To tension a small conveyor belt, the plates that carry its head pulley are pushed along the beam by an M5 x 30 bolt on each side. We need the stop that each bolt pushes from, 80 a year. It is held to the beam's flat, 45 mm high side by one M6 screw into a slot along the middle of that side; take this screw as the datum. The pulley plate is 10 mm thick, lies on the same side of the beam, and its end edge stands 18 mm away. The bolt must meet that edge in the middle of its thickness and be locked with a nut. Allow 200 N on each bolt.

This is a plain block of 6061-T6, sawn from flat bar, drilled and tapped. Nothing in the job asks for a more complicated shape.

The bar is 10 mm thick, the same as the pulley plate, so a hole in the middle of its thickness meets the plate's edge centrally. The block is 16 mm long in the pushing direction. That gives the M5 thread more than three diameters and leaves 10 mm to the plate, enough for a 4.7 mm lock nut and some adjustment.

The bolt cannot pass through the clamping screw, so it sits 11 mm above it. Between the 6.6 mm clearance hole and the M5 thread 5.2 mm of metal remains. A height of 36 mm surrounds both holes and stays within the beam's 45 mm side.

CAD program (OpenSCAD, mm):

```openscad
// Jack block.

$fn = 96;

clear_6 = 6.6;
cheek_t = 10;
jack_w = 16;
jack_z = 11;
jack_h = 36;
jack_d = 5;
eps = 0.01;

difference() {
    cube([jack_w, jack_h, cheek_t], center = true);

    cylinder(d = clear_6, h = cheek_t + 2 * eps, center = true);

    translate([0, jack_z, 0])
        rotate([0, 90, 0])
            cylinder(d = jack_d, h = jack_w + 2 * eps, center = true);
}
```
